Each driven wheel of a tape-guided vehicle hangs on an arm that a spring presses down. Datum: the wheel's axle; x rearward, y up.

- One face takes a motor: 50 mm pilot, M5 on a 70 mm circle, 60 mm square flange, 30 mm shaft. The other takes a wheel reducer: 50 mm pilot, M5 threads on a 76 mm circle. At least 10 mm of shaft must pass the reducer's face.
- Pivot: a 16 mm shaft at x 144, y -19.5.
- Spring seat: at x -72, y 0.5, with a 14.9 mm spigot 2.5 mm long, round an upright 8 mm post. A rubber stop below ends at y -23.5; 12 mm of swing is needed above it. A second stop, higher on the post, meets the seat after 12 mm of rise.
- A fixed rib at x 115 to 118 reaches y 2.
- The wheel's middle is 42 mm outboard of the reducer's face. A high hump can put 450 N on it.
- Left and right are mirrored. 400 a year; light weight matters.

Motor and reducer must share one axis, so a single 50 mm bore goes right through and centres both. I mill the arm from 6061-T6 plate, with this bore and the 16 mm pivot seat cut in one set-up.

The arm is flat and symmetrical through its thickness, so one part serves both sides. At 17.8 mm thick it leaves 12 mm of motor shaft beyond the reducer's face.

The wheel's middle is 51 mm from the arm's middle, so 450 N twists the arm with 23 N·m. The neck, 26 mm high, sees about 12 MPa of shear from this. It runs at y 7.5 and above, over the rib, and drops to the pivot behind it. Its corners with the 90 mm boss have 10 mm radii.

The nose is 12 mm high, which leaves the 12 mm gap to the lower stop. Its 13 mm hole clears the post as the arm tilts, and a 15 mm recess on top holds the spring seat.

The part in build123d (millimetres):

```python
"""Swing arm. The axle is at the origin, x runs to the rear, y up and z across; the same arm serves both sides."""

from build123d import *

FRAME = 3  # chassis
CLEARANCE = {3: 3.4, 4: 4.5, 5: 5.5, 6: 6.6}
LEAD_IN = 0.5
SIDES = (1, -1)  # left, right
FLOOR_GAP = 25
PAN_TOP = FLOOR_GAP + FRAME
WHEEL_D = 135
AXLE_Z = WHEEL_D / 2
REDUCER_BOLTS = 76
PILOT = 50
MOTOR_BOLTS = 70
ARM_T = 17.8
ARM_BOSS = 90
ARM_EYE = 32
ARM_BLEND = 10
PIVOT_Y, PIVOT_Z = 144, 48
NECK_Z, NECK_H = 75, 26  # the arm reaches over the rear cross rib
PIVOT_D = 16
RING_L = 16
NOSE_H, NOSE_END, NOSE_HOLE, NOSE_GAP, STOP_POST_Y = 12, -86, 13, 12, -72  # the arm's nose swings between two stops, clear of their post
NOSE_Z = PAN_TOP + RING_L + NOSE_GAP
NOSE_RECESS = 15
NOSE_RECESS_DEEP = 3
DOWN = (Align.CENTER, Align.CENTER, Align.MAX)
Y = Vector(0, 1, 0)
Z = Vector(0, 0, 1)


def at(origin, z=Z, x=None):
    """A place with its own z, and its own x if that matters."""
    return Plane(origin, x_dir=x, z_dir=z).location


def eased(d):
    """The lead-in at the mouth of a seat."""
    Cone(d / 2, d / 2 + LEAD_IN, LEAD_IN, align=DOWN, mode=Mode.SUBTRACT)


ARM_PIVOT = (PIVOT_Y, PIVOT_Z - AXLE_Z)
NOSE_MOUTH = Vector(STOP_POST_Y, NOSE_Z - AXLE_Z, 0)

boss, eye = ARM_BOSS / 2, ARM_EYE / 2
throat, heel, belly, neck = PIVOT_Y - eye, PIVOT_Y + eye, ARM_PIVOT[1] - eye, NECK_Z - AXLE_Z
with BuildPart() as arm:
    with BuildSketch() as outline:
        Polygon((0, neck), (throat, neck), (throat, belly), (heel, belly), (heel, neck + NECK_H), (0, neck + NECK_H), align=None)
        with Locations((0, NOSE_MOUTH.Y)):
            Rectangle(-NOSE_END, NOSE_H, align=(Align.MAX, Align.MIN))
        Circle(boss)
        fillet(outline.vertices().filter_by(lambda v: abs(Vector(v).length - boss) < 0.01 and abs(v.Y) > 0.01 or v.X > ARM_BOSS), ARM_BLEND)
    extrude(amount=ARM_T / 2, both=True)
    for centre, d in (((0, 0), PILOT), (ARM_PIVOT, PIVOT_D)):  # H7
        with Locations(centre):
            Hole(d / 2)
        with Locations(*[at((*centre, s * ARM_T / 2), Z * s) for s in SIDES]):
            eased(d)
    with PolarLocations(MOTOR_BOLTS / 2, 4, 45):  # M5
        Hole(5 / 2)
    with PolarLocations(REDUCER_BOLTS / 2, 4):
        Hole(CLEARANCE[5] / 2)
    with Locations(at(NOSE_MOUTH + Y * NOSE_H, Y)):
        CounterBoreHole(NOSE_HOLE / 2, NOSE_RECESS / 2, NOSE_RECESS_DEEP, 2 * NOSE_H)
        with Locations((0, 0, -NOSE_RECESS_DEEP)):  # the drill's point
            Cone(0, NOSE_RECESS / 2, 0.3 * NOSE_RECESS, align=DOWN, mode=Mode.SUBTRACT)

result = arm.part
```
